Design the plate that roofs a centrifuge's burst guard and anchors its lid. It lies directly under a thin sheet deck, on a ring of 530 mm outside diameter. Yearly need 1,200.

Datum is the chamber's axis; y points to the rear.

- A bowl, 484 mm across, stands up through it.
- Lid strikers, 4 x 20 mm (20 along y), pass at (±215, -266). A lock hangs below each on two M5 screws, 21 mm to either side in x.
- Hinges stand at (±189, 255), each on two M6 screws 24 mm apart in x. Each pulls up with 250 N in use, and much more in a burst.
- Gas springs, 15 mm across, pass at x = ±216 and move between y = 207 and 219.
- Tie rods, 20 mm across, are welded below at (±172, -232) and (±150, 248).

The casing's inner faces lie at x = -270, y = -318 and y = 267.

The thin deck cannot hold a lid during a burst, so lock and hinge screws go through this plate, and welded tie rods take the pull down. That asks for weldable S355, 5 mm thick.

The plate is 528 mm wide and 560 mm long. It reaches 296 mm forward to cover the locks and 264 mm back to take the hinges, 3 mm short of the rear skin. The mouth is 487 mm across, 1.5 mm clear of the bowl all round.

A hinge pulls 250 N about 39 mm beside its tie rod. At the rod the plate is a strip 72 mm wide, and the pull bends it with about 33 MPa. The burst load has to be tested.

Strikers get 7 x 26 mm slots. The gas springs get slots 30 mm long and 20 mm wide, because they lean as the lid moves.

Every feature is a through cut, so one laser program makes the part. It is painted after welding.

The model, in FreeCAD:

```python
"""Guard top.

The origin is the casing's left front corner, level with the plate's underside; the chamber's axis, the brief's datum, stands at AXIS.
"""

import FreeCAD as App
import Part
from FreeCAD import Vector

PLATE_T = 5
AXIS = Vector(272, 320, 0)
BOWL_R = 241
BOWL_T = 1
DECK_HOLE_R = BOWL_R + BOWL_T + 1.5
GUARD_R = 265
HINGE_X = 189
HINGE_Y = 575
HINGE_BOLT = 12
STRUT_X = 216
STRUT_SLOT_Y, STRUT_SLOT = 532, (30, 20)
LOCK_X = 215
LOCK_Y = 54
LOCK_SCREW = 21
STRIKER_SLOT = (7, 26)
LOCK_LEG_Y = 28


def upright_slot(x, y, length, width):
    """A slot along y with round ends, as deep as the plate."""
    r = width / 2
    h = length / 2 - r
    a, b = Vector(x + r, y + h, 0), Vector(x - r, y + h, 0)
    c, d = Vector(x - r, y - h, 0), Vector(x + r, y - h, 0)
    wire = Part.Wire([
        Part.Arc(a, Vector(x, y + h + r, 0), b).toShape(),
        Part.LineSegment(b, c).toShape(),
        Part.Arc(c, Vector(x, y - h - r, 0), d).toShape(),
        Part.LineSegment(d, a).toShape(),
    ])
    return Part.Face(wire).extrude(Vector(0, 0, PLATE_T))


def deck_openings():
    """The chamber's mouth and the holes for locks, gas springs and hinges."""
    openings = [Part.makeCylinder(DECK_HOLE_R, PLATE_T, AXIS)]
    for s in (-1, 1):
        x = AXIS.x + s * LOCK_X
        width, length = STRIKER_SLOT
        openings.append(Part.makeBox(width, length, PLATE_T, Vector(x - width / 2, LOCK_Y - length / 2, 0)))
        for dx in (-LOCK_SCREW, LOCK_SCREW):
            openings.append(Part.makeCylinder(5.5 / 2, PLATE_T, Vector(x + dx, LOCK_Y, 0)))
        openings.append(upright_slot(AXIS.x + s * STRUT_X, STRUT_SLOT_Y, *STRUT_SLOT))
        for dx in (-HINGE_BOLT, HINGE_BOLT):
            openings.append(Part.makeCylinder(6.6 / 2, PLATE_T, Vector(AXIS.x + s * HINGE_X + dx, HINGE_Y, 0)))
    return openings


half = GUARD_R - 1
left, right, front, back = AXIS.x - half, AXIS.x + half, LOCK_LEG_Y - 4, AXIS.y + half
top = Part.makeBox(right - left, back - front, PLATE_T, Vector(left, front, 0))
top = top.makeFillet(15, [e for e in top.Edges if e.BoundBox.ZLength > PLATE_T / 2])
top = top.cut(deck_openings())

result = top
Part.show(result)
```
